Inside a generator's control cabinet, this conductor gathers the neutral and shares it out to the sockets.

- It is bolted to three insulators with flat tops in one plane, by M6 bolts at 0, 218 and 302 mm from the left one.
- The supply arrives at 0. A branch leaves at 218, and the largest socket's cable at 302. Cable lugs have palms 16 mm wide.
- Current: 105 A without end, at worst all the way from 0 to 302; 1 kA in a fault.
- Bars of other potential run parallel to it, their nearest edges 18 mm above and below the line of bolts. At least 5.5 mm of air must remain.
- Closed steel cabinet, warm, with some damp.
- 300 a year.

Three bolts in a line and a steady 105 A call for a plain flat bar. Copper ETP keeps it small, and tin plating keeps the bolted faces from tarnishing in damp air. The laser cuts outline and holes in one go from 4 mm sheet, so no tool is needed.

The width is 16 mm, so that a lug's whole palm rests on metal. It leaves 18 - 8 = 10 mm of air to the bars above and below, nearly twice what is asked.

The narrowest place is at a bolt hole of 6.6 mm: (16 - 6.6) x 4 = 37.6 mm². There 105 A makes 2.8 A/mm², and 1.6 elsewhere.

The bar reaches 8 mm beyond the outer bolts, which makes it 318 mm long. Its corners are rounded to 2 mm.

CAD program (build123d, mm):

```python
"""Busbar N. The origin is at its right bolt, on the insulators' side: the bolts at 0, 218 and 302 lie at x = -302, -84 and 0."""

from typing import NamedTuple
from build123d import *

CLEARANCE = {4: 4.5, 5: 5.5, 6: 6.6, 8: 9, 10: 11, 12: 13.5}
SHEET = 2
BOX_BACK_Y = -240
GEAR_Y = -326
BREAKER_X = -835
BREAKER_Z = 665
BREAKER_POLE = 25
BREAKER_PADS = 115.7
PHASES = ("L1", "L2", "L3")
CONDUCTORS = (*PHASES[::-1], "N", "PE")
BUSBAR_W, BUSBAR_T, BUSBAR_PITCH, BUSBAR_TOP_Z, BUSBAR_XS, RAIL_EARTH_X = 16, 4, 26, 570, (-862, -560), -700
BUSBAR_ZS = {name: BUSBAR_TOP_Z - k * BUSBAR_PITCH for k, name in enumerate(CONDUCTORS)}
POLE_XS = {name: BREAKER_X + k * BREAKER_POLE for k, name in enumerate(PHASES, -1)}
INSULATOR_H = 25
FEEDER_PITCH = 48
HAT_PITCH = 25
LOW_HAT, DEEP_HAT = (7.5, 1), (15, 1.5)  # depth, thickness
CONTROL_PLATE_OFF = 10


class Module(NamedTuple):
    """A device for the DIN rail; depths count from the rail's face."""
    width: float
    height: float
    shoulder: float
    nose: float
    depth: float
    ways: tuple = (0,)  # where its terminals lie, above and below
    mouth: float = 4
    entry: float = 20
    toggle: float = 0


MODULES = {
    "End stop": Module(6, 44, 24, 24, 32, ()),
    "Rail terminal": Module(6, 48, 31.5, 33, 42),
    "Earth terminal": Module(12, 56, 34, 33, 45, mouth=9, entry=14),
    "Relay": Module(18, 70, 30, 30, 62, (-6, 6)),
    "Leakage relay": Module(17.5, 85, 44, 45, 60, (-5.5, 0, 5.5)),
    "Battery charger": Module(54, 85, 44, 45, 60, (-18, -6, 6, 18)),
    "Current transformer": Module(FEEDER_PITCH, 44, 28, 30, 70, (-9, 9)),
    "Mains breaker": Module(36, 85, 44, 45, 68, (-9, 9), toggle=7),
    **dict.fromkeys(("Sensing fuse", "Control fuse", "Relay fuse"), Module(18, 81, 44, 45, 60)),
    **{f"Breaker {amps} A": Module(72, 85, 44, 45, 68, (-27, -9, 9, 27), 9, 26.5, 7) for amps in (16, 32, 63)},
}
BRANCHES = {16: (2.5, 814), 32: (6, 793), 63: (16, 762)}  # by amperes: mm2, and the level of the top core
MEASURING = (*PHASES, "N", *(f"current {name}" for name in PHASES), "current common")
MAINS = ("mains L", "mains N", "earth", "heater L", "heater N")
SIGNALS = ("battery -", "supply", "stop", "fuel output", "fuel hold", "start output", "preheat output", "fuel", "start", "preheat", "charge", "oil", "coolant", "level", "speed", "common")
STRIP_WAYS = (*MAINS, *MEASURING, "battery +", *SIGNALS)
RELAYS = {"fuel": "fuel hold", "start": "start output", "preheat": "preheat output"}  # each with the terminal that feeds its coil


def facing(point, way, across=None):
    """A place whose z points along way."""
    return Location(Plane(point, x_dir=across or ((0, 1, 0) if way[0] else (1, 0, 0)), z_dir=way))


def grid(at, pitch, count=(2, 2)):
    return [at * Pos((i - (count[0] - 1) / 2) * pitch[0], (k - (count[1] - 1) / 2) * pitch[1]) for i in range(count[0]) for k in range(count[1])]


def to_front(x, y, z):
    """A place that looks toward the front, with x to the right and y upward."""
    return facing((x, y, z), (0, -1, 0))


CONTROL_PLATE_Y = BOX_BACK_Y - CONTROL_PLATE_OFF - SHEET


class Row(NamedTuple):
    """A DIN rail on a plate, from the left side of its first device; each device has a tag and a piece."""
    start: Location
    hat: tuple
    devices: dict

    @property
    def length(self):
        return sum(MODULES[piece].width for piece in self.devices.values())

    @property
    def at(self):
        return self.start * Pos(self.length / 2, 0)

    @property
    def slots(self):
        return grid(Pos(), (HAT_PITCH, 0), (int(self.length + 10) // HAT_PITCH, 1))

    @property
    def screws(self):
        return [self.at * self.slots[k] * Pos(0, 0, self.hat[1]) for k in (1, -2)]


ROWS = {
    "Breaker rail": Row(to_front(-785, GEAR_Y, BREAKER_Z), DEEP_HAT, {
        "first stop": "End stop", **{f"breaker {amps} A": f"Breaker {amps} A" for amps in BRANCHES}, **{f"earth {amps} A": "Earth terminal" for amps in BRANCHES}}),
    "Device rail": Row(to_front(-913, CONTROL_PLATE_Y, 1013), LOW_HAT, {
        "second stop": "End stop", **{f"transformer {name}": "Current transformer" for name in PHASES}, **{f"fuse {name}": "Sensing fuse" for name in PHASES},
        "mains breaker": "Mains breaker", "charger": "Battery charger", "control fuse": "Control fuse", "relay fuse": "Relay fuse", "leakage relay": "Leakage relay", "third stop": "End stop"}),
    "Terminal rail": Row(to_front(-799, CONTROL_PLATE_Y, 885), LOW_HAT, {
        "fourth stop": "End stop", **dict.fromkeys(STRIP_WAYS, "Rail terminal"),
        **{f"{name} relay": "Relay" for name in RELAYS}, "fifth stop": "End stop"}),
}


class Device(NamedTuple):
    piece: str
    copy: str
    at: Location


def railed_devices():
    devices = {}
    for row in ROWS.values():
        x = 0
        for tag, piece in row.devices.items():
            number = 1 + sum(device.piece == piece for device in devices.values())
            devices[tag] = Device(piece, "Terminal strip-1" if tag in STRIP_WAYS else f"{piece}-{number}", row.start * Pos(x + MODULES[piece].width / 2, 0, row.hat[0]))
            x += MODULES[piece].width
    return devices


DEVICES = railed_devices()
BRANCH, COMB_AT = MODULES["Breaker 32 A"], DEVICES["breaker 32 A"].at
RISER_XS = {name: COMB_AT.position.X + x for name, x in zip(CONDUCTORS, BRANCH.ways)}
BUSBAR_BOLTS = {name: (RISER_XS.get(name, RAIL_EARTH_X), *BUSBAR_XS[name in PHASES:]) for name in CONDUCTORS}  # each into an insulator
LINE_PADS, LOAD_PADS = ({name: to_front(x, GEAR_Y - INSULATOR_H, BREAKER_Z + k * BREAKER_PADS / 2) for name, x in POLE_XS.items()} for k in (1, -1))
CUT = Mode.SUBTRACT


def across(axis, at=0):
    """The sketch plane square to an axis; its coordinates are (y, z), (x, z) or (x, y)."""
    return {"X": Plane.YZ.offset(at), "Y": Plane.XZ.offset(-at), "Z": Plane.XY.offset(at)}[axis]


def outline(*corners):
    """A polygon of corners (u, v), or (u, v, radius) where they are rounded."""
    with BuildSketch() as sketch:
        Polygon(*(corner[:2] for corner in corners), align=None)
        for u, v, *radius in corners:
            if radius and radius[0]:
                fillet(sketch.vertices().sort_by_distance((u, v, 0))[0], radius[0])
    return sketch.sketch


def prism(sketch, axis, start, end, mode=Mode.ADD):
    """Extrudes a sketch along an axis, from start to end."""
    extrude(across(axis, start) * sketch, amount=end - start, dir=getattr(Axis, axis).direction, mode=mode)


def boss(axis, centres, diameter, start, end, mode=Mode.ADD):
    """Round bosses, or bores, along an axis."""
    with BuildSketch() as sketch:
        with Locations(*centres):
            Circle(diameter / 2)
    prism(sketch.sketch, axis, start, end, mode)


name = "N"

half, bolts = BUSBAR_W / 2, [(x - BUSBAR_XS[1], 0) for x in BUSBAR_BOLTS[name]]
left = POLE_XS.get(name, BUSBAR_XS[0]) - BUSBAR_XS[1]
corners = [(left - half, half, 2)]
if name in PHASES:
    rise = LOAD_PADS[name].position.Z - BUSBAR_ZS[name]
    corners = [(left + half, half, BUSBAR_T), (left + half, rise + half - 1, 2), (left - half, rise + half - 1, 2)]
    bolts.append((left, rise))
with BuildPart() as bar:
    prism(outline((half, -half, 2), (half, half, 2), *corners, (left - half, -half, 2)), "Z", 0, BUSBAR_T)
    boss("Z", bolts, CLEARANCE[6], 0, BUSBAR_T, CUT)

result = bar.part
```
